This upright carries one end of a measuring machine's beam on a sliding foot. Datum: on its sole, at the middle of the foot's six bolts; x right, y rear, z up.

- Foot: M10 bolts come up at x = ±52, y = −190, 0, 190. Two 8 mm dowels stand up at x = −52, y = ±95; their distance scatters by 0.06 mm.
- Beam: its underside is at z = 672 and spans y = −85 to 75. M10 bolts come down at x = −45 and 100, y = −53 and 43. Dowels of 8 mm, pressed into the head at (−15, −53) and (70, 43), locate it; the beam has the slot that takes up their scatter.
- Lock nuts, 16 mm across flats, lie under the sole at x = 0, y = ±170. A socket must reach them.
- Leads with plugs rise outside at x = −88, then turn in and leave through the head, behind the beam.
- Air tubes of 4 mm go down through the sole at (26, 101) and (80.5, 212), and up into the beam at (25, 25). A read head's cable with a 9 mm plug goes down through the sole at (87, 60).
- M5 standoffs for a plate and a cover screw into the left edge at y = −80 and 170, z = 200 and 520. M5 screws hold a cable channel on the head at x = 115, y = 155 and 205.
- Near the head, a carriage comes as close as x = 179.

A stop pushes the head fore and aft with up to 220 N. The moving mass has its centre up to 0.48 m to the right of the datum, so the stop also twists the upright with up to 105 N m. Stiffness matters more than strength. 300 a year.

This is a stiff hollow shape with mounting faces at both ends. Milled from solid it would start as a block of about 185 kg, so it is sand-cast in A356, and only sole and head are faced.

The casting is a box with its left side open. Leads turn in there, and the cores draw out that way with 1.5° of draft. Walls are 9 mm. At the open edge, sole and head are 18 mm thick for the bolts, and the ribs at z = 200 and 520, which tie the open section together, are 12 mm; the draft thickens them to 23 and 22 mm at the right wall.

The sole runs from y = −262 to 235, and the front leans back to a head 330 mm deep. At mid-height I is about 1.9 x 10⁸ mm⁴, so 220 N at 672 mm bends it by about 2 µm; shear in the right wall adds about 1.5 µm.

Twist is the weak spot of the open side. With both ends held flat, 105 N m turns the head by about 0.04 mrad, which is 0.05 mm at the beam's far end, 1.2 m away; if the head can warp, it is up to four times as much. It springs back after the stop, so a point may be taken only once the machine has settled to a steady speed.

In the sole, one dowel has a reamed hole and the other a slot 8.02 mm wide that gives 1 mm each way, which takes up the scatter. Two 25 mm holes let a socket through to the lock nuts. A slot of 22 x 70 mm and two round holes in the head pass the plugs.

The part in CadQuery (millimetres):

```python
"""Column."""

import math
import cadquery as cq

Z = cq.Vector(0, 0, 1)
BOTH = (-1, 1)
TABLE_TOP = 700
RAIL_X = -645
RAIL_W = 150
BEAM_Y = -150
BEAM_Z = 1560
FOOT_Y = -65
COLUMN = cq.Vector(RAIL_X, FOOT_Y, TABLE_TOP + 188)  # the datum: on the sole, at the middle of the foot's bolts
BEAM = cq.Vector(0, BEAM_Y, BEAM_Z)  # lower front edge of the beam
PORT_Z = 5.5
TEE_OUT = 9
PAD_SIZE = {"Column pad": (120, 74)}
RIB_X = 52
FOOT_BOLTS = [(s * RIB_X, y) for s in BOTH for y in (-190, 0, 190)]
FOOT_DOWELS = [(-RIB_X, s * 95) for s in BOTH]
TOP_PAD_Y = 170
FLOOR_WAYS, READER_WAY, READER_WAY_D = [(26, TOP_PAD_Y - PAD_SIZE["Column pad"][0] / 2 - TEE_OUT), (RAIL_W / 2 + PORT_Z, 212)], (87, 60), 11
COLUMN_H, COLUMN_RIGHT, COLUMN_REAR, COLUMN_RIM, COLUMN_R = BEAM_Z - COLUMN.z, 135, 235, -70, 14
COLUMN_FRONT = [(-262, 0), (-262, 12), (-238, 32), (-168, 378), (-142, 403), (-95, COLUMN_H)]  # y, z
COLUMN_WALL, COLUMN_FLANGE, COLUMN_RIB, COLUMN_RIBS, CAST_DRAFT = 9, 18, 12, (200, 520), 1.5
COVER_POSTS = [(y, z) for z in COLUMN_RIBS for y in (-80, 170)]
COLUMN_WAYS = {"x": (110, 115), "sensors": (20, 130), "leg": (25, 25)}
WAY_D, HEAD_SLOT = {"x": 24, "sensors": 18, "leg": 12}, (49, 71, 143, 213, 10)  # they pass the plugs; the 12 mm hole passes an air tube into the beam
COLUMN_BOLTS = [(x, y) for x in (-690, -545) for y in (32, 128)]
COLUMN_DOWELS = [(-660, 32), (-575, 128)]
CHANNEL_SCREWS = (-530, (240, 290))
PITCH = {2: 0.4, 3: 0.5, 4: 0.7, 5: 0.8, 6: 1, 8: 1.25, 10: 1.5, 12: 1, 16: 1.5, 20: 2.5, 24: 3}
DOWEL_D = 8
DOWEL_L = 20
DOWEL_SLOT_W, DOWEL_SLIDE = 8.02, 1  # the sole's second dowel stands in a slot, which takes up the scatter of their distance


def tan(degrees):
    return math.tan(math.radians(degrees))


def tapped(part, face, points, size, depth):
    """Blind threads, drilled three pitches deeper at the core size."""
    part = part.copyWorkplane(face).pushPoints(points).hole(size, depth)
    return part.copyWorkplane(face).pushPoints(points).hole(round(size - PITCH[size], 1), depth + 3 * PITCH[size])


def beside(line, distance):
    """The polyline that runs at a distance to the left of line."""
    points = [cq.Vector(*p) for p in line]
    lefts = [Z.cross((b - a).normalized()) for a, b in zip(points, points[1:])]
    moved = [p + (u + v) * (distance / (1 + u.dot(v))) for p, u, v in zip(points, lefts[:1] + lefts, lefts + lefts[-1:])]
    return [(p.x, p.y) for p in moved]


def column_stations(inset, past):
    """The front line of the column, moved inward, and run on past its ends."""
    (y0, z0), *line, (y1, z1) = beside(COLUMN_FRONT, -inset)
    lean = (y1 - line[-1][0]) / (z1 - line[-1][1])
    return [(y0, -past), *line, (y1 + lean * (COLUMN_H + past - z1), COLUMN_H + past)]


def column_section(y, z, x0, x1, inset, draft, radius):
    """A level cut through the casting or its cores: open at x0, closed at x1, narrowing away from the rim."""
    lean0, lean1 = (tan(draft) * (x - COLUMN_RIM) for x in (x0, x1))
    rear = COLUMN_REAR - inset
    corners = [(x0, y + lean0, z), (x1, y + lean1, z), (x1, rear - lean1, z), (x0, rear - lean0, z)]
    wire = cq.Wire.makePolygon([cq.Vector(*c) for c in corners], close=True)
    return wire.fillet2D(radius, [v for v in wire.Vertices() if v.X > x1 - 1])


def column_body(inset, stations, x0=COLUMN_RIM):
    radius = COLUMN_R - inset + 3 * bool(inset)
    return cq.Solid.makeLoft([column_section(y, z, x0, COLUMN_RIGHT - inset, inset, CAST_DRAFT, radius) for y, z in stations], True)


def column_bays():
    """Three rooms, open to the left, between the floor, two ribs and the head."""
    _, _, (ankle, _), *upper = column_stations(COLUMN_WALL, 1)
    room = column_body(COLUMN_WALL, [(ankle - 5, 0), *upper], COLUMN_RIM - 5)  # the toe is solid
    levels = [COLUMN_FLANGE, *[z + s * COLUMN_RIB / 2 for z in COLUMN_RIBS for s in BOTH], COLUMN_H - COLUMN_FLANGE]
    lean = tan(CAST_DRAFT) * (COLUMN_RIGHT - COLUMN_RIM)
    return [
        cq.Workplane("XZ")
        .polyline([(COLUMN_RIM, low), (COLUMN_RIGHT, low + lean), (COLUMN_RIGHT, high - lean), (COLUMN_RIM, high)])
        .close()
        .extrude(300, both=True)
        .intersect(cq.Workplane(obj=room))
        .faces("<Z or >Z")
        .edges("not <X")
        .fillet(4)
        for low, high in zip(levels[::2], levels[1::2])
    ]


def on_column(points):
    """Points given about the beam, on the column's head."""
    return [(BEAM.x + x - COLUMN.x, BEAM.y + y - COLUMN.y) for x, y in points]


SOLE_SLOT_DEPTH = DOWEL_L / 2 + 2

sole = cq.Workplane("XY")
head = cq.Workplane("XY", origin=(0, 0, COLUMN_H))
rim = cq.Workplane("ZY", origin=(COLUMN_RIM, 0, 0))

column = cq.Workplane(obj=column_body(0, column_stations(0, 0)))
for bay in column_bays():
    column = column.cut(bay)

through = COLUMN_FLANGE + 8
column = (
    column.copyWorkplane(sole).pushPoints(FOOT_BOLTS).circle(10 / 2).cutBlind(through)
    .copyWorkplane(sole).pushPoints(FOOT_DOWELS[:1]).circle(DOWEL_D / 2).cutBlind(through)
    .copyWorkplane(sole).pushPoints(FOOT_DOWELS[1:]).slot2D(2 * DOWEL_SLIDE + DOWEL_SLOT_W, DOWEL_SLOT_W, 90).cutBlind(SOLE_SLOT_DEPTH)
    # a socket reaches the foot's lock nuts
    .copyWorkplane(sole).pushPoints([(0, s * TOP_PAD_Y) for s in BOTH]).circle(25 / 2).cutBlind(through)
    .copyWorkplane(sole).pushPoints(FLOOR_WAYS).circle(7 / 2).cutBlind(through)
    .copyWorkplane(sole).pushPoints([READER_WAY]).circle(READER_WAY_D / 2).cutBlind(through)
    .copyWorkplane(head).pushPoints(on_column(COLUMN_BOLTS)).hole(10, through)
    .copyWorkplane(head).pushPoints(on_column(COLUMN_DOWELS)).hole(DOWEL_D, through)
)
for name, d in WAY_D.items():
    column = column.copyWorkplane(head).pushPoints([COLUMN_WAYS[name]]).hole(d, through)

x0, x1, y0, y1, radius = HEAD_SLOT
column = column.cut(
    cq.Workplane("XY", origin=(x0, y0, COLUMN_H - through))
    .box(x1 - x0, y1 - y0, through, centered=False)
    .edges("|Z")
    .fillet(radius)
)
column = tapped(column, rim, [(z, y) for y, z in COVER_POSTS], 5, 12)
column = tapped(column, head, on_column([(CHANNEL_SCREWS[0], y) for y in CHANNEL_SCREWS[1]]), 5, 11)

result = column
```
